- Two are needed a year, for a dry indoor robot.
- The deck carries boards and battery, and passes the load of a camera deck above (1.5 kg) to the posts below.
- Datum: deck centre.
- Lower posts, 6 mm, M3 thread: (±60, ±70).
- Upper posts, 5 mm, with M3 studs 12 long: (60, -70), (-60, 70), (-40, -85), (40, 85).
- Two driver boards, 44 × 48, at (-75, 2) and (75, -2); M3 holes at ±18, ±20 from their centres.
- Power board, 84 × 48, at (-8, 63); holes at ±38, ±20.
- Controller tray, 84.6 × 56.6, flat on the deck at (0, 8); holes at ±36, ±22.
- Battery holder, M3: (-10, -84), (26, -44).
- Cable grommets at (-24, -27) and (52, 36): 20 mm hole, 25 mm flange 2 thick, made for a 3 mm panel.

Boards and battery need an insulating plate with many holes, so I laser-cut it from 5 mm acrylic.

The driver boards reach 97 mm from the centre. An octagon of 200 mm across flats just holds them, and drops the corners of a square that would carry nothing.

Two upper posts stand 25 mm aside from the nearest lower ones, so the deck bends there. With all 15 N on one such post the moment is 375 N·mm. A strip 25 mm wide and 5 thick, less a 3.6 mm hole, then sees 4.2 MPa, which acrylic bears.

The grommets want a 3 mm panel, and the tray lies partly over their flanges. A 26 mm counterbore, 2 mm deep, settles both: it thins the sheet and sinks the flange flush. It is milled after the laser cut.

Holes are 3.6 mm for M3. Under the thin upper posts they are 3.2 mm, which leaves those posts a wider seat.

CAD program (FreeCAD, mm):

```python
"""Electronics deck."""

import math

import FreeCAD as App
import Part
from FreeCAD import Vector

CLEAR_M3 = 3.6
CLOSE_M3 = 3.2  # of the fine series, which leaves the thin upper posts a seat
SHEET = 5
FRAME_W = 200  # side of the base, and the decks across flats
CORNER_R = 1
POST_X, POST_Y = 60, 70
FREE_POST_X, FREE_POST_Y = 40, 85
THROUGH_POSTS = [(POST_X, -POST_Y), (-POST_X, POST_Y)]  # an upper post stands on the lower one
SHORT_POSTS = [(-POST_X, -POST_Y), (POST_X, POST_Y)]
FREE_POSTS = [(-FREE_POST_X, -FREE_POST_Y), (FREE_POST_X, FREE_POST_Y)]
UPPER_POSTS = THROUGH_POSTS + FREE_POSTS
BOARD_INSET = 4
DRIVER_SIZE, DRIVER_AT = (44, 48), (-75, 2)
CONTROLLER_SIZE, CONTROLLER_AT = (80, 52), (0, 8)
POWER_SIZE, POWER_AT = (84, 48), (-8, 63)
HOLDER_AT = (8, -64)
HOLDER_HOLES = [(-18, -20), (18, 20)]
PANEL_T = 3
LEAD_HOLES = [(-24, -27), (52, 36)]
GROMMET_HOLE = 20
GROMMET_D = 25
GROMMET_SEAT_D = GROMMET_D + 1


def corners(size):
    return [(i * (size[0] / 2 - BOARD_INSET), j * (size[1] / 2 - BOARD_INSET)) for i in (-1, 1) for j in (-1, 1)]


def shifted(points, at):
    return [(x + at[0], y + at[1]) for x, y in points]


DRIVERS = [DRIVER_AT, (-DRIVER_AT[0], -DRIVER_AT[1])]
RAISED_HOLES = [p for at in DRIVERS for p in shifted(corners(DRIVER_SIZE), at)] + shifted(corners(POWER_SIZE), POWER_AT)
TRAY_HOLES = shifted(corners(CONTROLLER_SIZE), CONTROLLER_AT)
DECK_BOLTS = RAISED_HOLES + TRAY_HOLES
HOLDER_BOLTS = shifted(HOLDER_HOLES, HOLDER_AT)


def deck_outline():
    radius = FRAME_W / 2 / math.cos(math.radians(22.5))
    angles = [math.radians(22.5 + 45 * i) for i in range(8)]
    points = [Vector(radius * math.cos(a), radius * math.sin(a), 0) for a in angles]
    return Part.Face(Part.makePolygon(points + [points[0]]))


deck = deck_outline().extrude(Vector(0, 0, SHEET))
deck = deck.makeFillet(CORNER_R, [e for e in deck.Edges if e.BoundBox.ZLength > SHEET / 2])

holes = [Part.makeCylinder(CLEAR_M3 / 2, SHEET, Vector(x, y, 0)) for x, y in SHORT_POSTS + DECK_BOLTS + HOLDER_BOLTS]
holes += [Part.makeCylinder(CLOSE_M3 / 2, SHEET, Vector(x, y, 0)) for x, y in UPPER_POSTS]
for x, y in LEAD_HOLES:
    holes.append(Part.makeCylinder(GROMMET_HOLE / 2, SHEET, Vector(x, y, 0)))
    holes.append(Part.makeCylinder(GROMMET_SEAT_D / 2, SHEET - PANEL_T, Vector(x, y, PANEL_T)))

result = deck.cut(holes)
Part.show(result)
```
